This is the bladed body of a turbomolecular pump, 200 a year, for 3,000 L/s of nitrogen and a compression of 1e8, turning clockwise from above at 13,500 rpm within a 403 mm bore. Heights start under the lowest fixed blades: seven rows 5 mm high (244 mm bore) begin every 14 mm from 0, then two 9 mm high at 98 and 120 mm and one 15 mm high at 142 mm (172 mm bore). A steel collar, 90 mm across, carries the body at 113.5 mm, with a 78 mm cup 4 mm deep and six M8 threads on a 62 mm circle; an M16 nut, 24 mm across flats on a 30 mm washer, holds the collar on the shaft, which ends at 135.5 mm; a steel balance ring with a 144 mm recess 4 mm deep and eight 9 mm holes on 128 mm seats at 178 mm; the upper bearing's fixed housing stands inside, 123 mm across up to 64 mm and tapering from 106 mm at 70 mm to 68 mm at 94 mm; and bakes reach 80 C.

All ten rows are one piece of 7075-T6, turned from a forged billet and five-axis milled. Separate discs would add fits that can shift and spoil the balance.

At 400 mm across, the tips run at π × 0.4 × 225 = 283 m/s and clear the bore by 1.5 mm. The top row has 32 blades at 40 degrees and the next two have 36 at 30 degrees, open enough to catch gas. Seven rows of 48 at 20 degrees, 6 mm high, compress it. Blades thin from 1.6 or 1.3 mm at the root to about 1 mm, which lightens the pull on their roots. Root corners of 2 to 4 mm leave room for cutters.

The body is a bell with a 192 mm mouth, which brings its mass down round the upper bearing. I estimate 120 MPa at the mouth, against a yield of roughly 350 in so thick a forging. The balance holes in the rim about treble that at their edges, to some 360 MPa. This is too local to burst the body, but each start is a fatigue cycle there, so the body needs a life in starts, worked out before it is made.

Its spigots, 78.05 and 144.05 mm, sit inside the steel parts, so warming tightens both fits. Twelve M6 holes in the rim take balance screws.

CAD program (build123d, mm):

```python
"""Rotor. A bell with all ten rows, in one piece; z = 0 is its rim, 6.5 mm above the brief's datum. It is short and wide, so that its tilting
whirl (265 Hz or more) stays above the running 225 Hz."""

from collections import namedtuple
from functools import cache
from itertools import accumulate
from math import pi, radians, sin, tan
from build123d import *

PITCH = {3: 0.5, 4: 0.7, 5: 0.8, 6: 1, 8: 1.25, 10: 1.5, 12: 1.75}
CORE = {3: 2.5, 4: 3.3, 5: 4.2, 6: 5, 8: 6.8, 10: 8.5, 12: 10.2}
CLEAR = {3: 3.4, 4: 4.5, 5: 5.5, 6: 6.6, 8: 9, 10: 11}


def circle(d, count, z, start=0, below=False):
    """Places on a bolt circle; holes and shanks run along each place's -z."""
    return [Rot(0, 0, start + 360 * k / count) * Pos(d / 2, 0, z) * Rot(180 * below, 0, 0) for k in range(count)]


FOOT_H = 32
LEG_L = 148
BASE_T = 24
INLET_H = 43.5
CASING_H = 291
Stage = namedtuple("Stage", "blades angle height root_d thick corner drum_d vanes tilt room")
INLET = Stage(32, 40, 15, 200, 1.6, 4, 168, 32, 30, 15)
MIDDLE = Stage(36, 30, 10, 200, 1.6, 3, 168, 48, 25, 9)
OUTLET = Stage(48, 20, 6, 260, 1.3, 2, 240, 64, 18, 5)
STAGES = 7 * [OUTLET] + 2 * [MIDDLE] + [INLET]
ROTOR_D, TIP_T, GAP = 400, 1, 1.5  # tips run at 283 m/s; spinning loads blade roots with 70 MPa, the bell's mouth with 120
RIM_D = 414


def rise(stage):
    return stage.room + stage.height + 2 * GAP


STACK_H = sum(map(rise, STAGES))
Z_BASE = FOOT_H + LEG_L
Z_TOP = Z_BASE + BASE_T + CASING_H
Z_INLET = Z_TOP - INLET_H
Z_STACK = Z_INLET - STACK_H
Z_STAGES = list(accumulate(map(rise, STAGES[:-1]), initial=Z_STACK))
UPPER_W = 12
COLUMN_FLANGE_T = 36
LOWER_Z = 46
REGISTER_Z = 166
Z_COLUMN = Z_BASE - COLUMN_FLANGE_T
SLINGER_T = 3
UPPER_Z = 17
Z_RETAINER = Z_COLUMN + REGISTER_Z
Z_UPPER = Z_RETAINER + UPPER_Z
Z_SHAFT = Z_COLUMN + LOWER_Z
JOURNAL = Z_UPPER - SLINGER_T - Z_SHAFT
LOCK_FROM = JOURNAL + SLINGER_T + UPPER_W
LOCK_TO = LOCK_FROM + 10  # the shaft's M25 x 1.5 thread, for the upper bearing's nut
TAPER_L = 36
TAPER_FROM = LOCK_TO + 5
Z_ROTOR, Z_COLLAR = Z_STACK + OUTLET.room + GAP, Z_SHAFT + TAPER_FROM
ROTOR_H = Z_INLET - GAP - Z_ROTOR
ROTOR_ROWS = [(stage, z + stage.room + GAP - Z_ROTOR) for stage, z in zip(STAGES, Z_STAGES)]
DRUM_STEP = max(z + stage.height for stage, z in ROTOR_ROWS if stage is OUTLET)
BELL_D, BELL_H, CROWN_D, CROWN_Z, WEB_BORE, WEB_T = 192, 25, 96, 85, 38, 20
WEB_Z = Z_COLLAR + TAPER_L - Z_ROTOR
CUP_D = 78
CUP_H = 4
COLLAR_CIRCLE = 62
SPIGOT_FIT = 0.05  # the steel collar and ring lie outside the rotor's spigots: heat and speed tighten both
RING_BORE = 86
RING_CIRCLE = 128
RING_SEAT_D, RING_RECESS, RING_LIFT = 144, 4, 0.5
ROTOR_TOP = ROTOR_H + RING_LIFT + RING_RECESS
BALANCE_M = 6
COLLAR_HOLES = circle(COLLAR_CIRCLE, 6, 0, 30)
RING_HOLES = circle(RING_CIRCLE, 8, 0, 22.5)
LOWER_BALANCE_HOLES = circle(216, 12, 0, below=True)  # the second trim plane, in the bell's rim


def up(z, places):
    """The same pattern at another height."""
    return [Pos(0, 0, z) * place for place in places]


def turned(*corners, mode=Mode.ADD):
    """Revolves a half section; a corner is (diameter, z) or (diameter, z, chamfer)."""
    with BuildSketch(Plane.XZ) as half:
        Polygon([(d / 2, z) for d, z, *_ in corners], align=None)
        for d, z, size in (corner for corner in corners if len(corner) == 3):
            chamfer(half.vertices().sort_by_distance((d / 2, z, 0))[0], size)
    revolve(half.sketch, Axis.Z, mode=mode)


def ring(bore, d, low, high, mode=Mode.ADD):
    turned((bore, low), (d, low), (d, high), (bore, high), mode=mode)


def holes(places, d, depth):
    with Locations(places):
        Cylinder(d / 2, depth, align=(Align.CENTER, Align.CENTER, Align.MAX), mode=Mode.SUBTRACT)


def tapped(places, m, depth):
    holes(places, m, depth)
    holes(places, CORE[m], depth + 2 * PITCH[m])


def blade_gap(stage):
    """The slanted channel between two blades, which thin toward their tips and fall toward +y."""
    root, tip = stage.root_d / 2, RIM_D / 2
    spread = tan(pi / stage.blades) * sin(radians(stage.angle))
    inner, outer = root * spread - stage.thick / 2, tip * spread - TIP_T / 2
    with BuildPart() as gap:
        with BuildSketch(Plane.XZ.rotated((-stage.angle, 0, 0))) as section:
            Polygon((root, -inner), (tip, -outer), (tip, outer), (root, inner), align=None)
            fillet(section.vertices(), stage.corner)
        extrude(amount=(stage.height / 2 + outer) / sin(radians(stage.angle)), both=True)
    return gap.part


@cache
def blade_row(stage):
    gap = Pos(0, 0, stage.height / 2) * blade_gap(stage)
    with BuildPart() as row:
        ring(stage.drum_d, ROTOR_D, 0, stage.height)
        with PolarLocations(0, stage.blades):
            add(gap, mode=Mode.SUBTRACT)
    return row.part


ROTOR_BELL = [(BELL_D, 0), (BELL_D, BELL_H), (CROWN_D, CROWN_Z), (CROWN_D, WEB_Z + CUP_H + 1),
              (CUP_D + SPIGOT_FIT, WEB_Z + CUP_H + 1), (CUP_D + SPIGOT_FIT, WEB_Z)]
ROTOR_RECESS = [(WEB_BORE, WEB_Z), (WEB_BORE, WEB_Z + WEB_T), (RING_BORE, WEB_Z + WEB_T), (RING_BORE, ROTOR_TOP)]
RING_SPIGOT = [(RING_SEAT_D + SPIGOT_FIT, ROTOR_TOP), (RING_SEAT_D + SPIGOT_FIT, ROTOR_H)]
ROTOR_TAPS = [(up(ROTOR_TOP, RING_HOLES), 8, 16), (LOWER_BALANCE_HOLES, BALANCE_M, 10)]

with BuildPart() as rotor:
    turned(*ROTOR_BELL, *ROTOR_RECESS, *RING_SPIGOT, (INLET.drum_d, ROTOR_H), (INLET.drum_d, DRUM_STEP),
           (OUTLET.drum_d, DRUM_STEP), (OUTLET.drum_d, 0))
    holes(up(WEB_Z + WEB_T, COLLAR_HOLES), CLEAR[8], WEB_T)
    for row in ROTOR_TAPS:
        tapped(*row)
    add([Pos(0, 0, z) * blade_row(stage) for stage, z in ROTOR_ROWS])

result = rotor.part
```
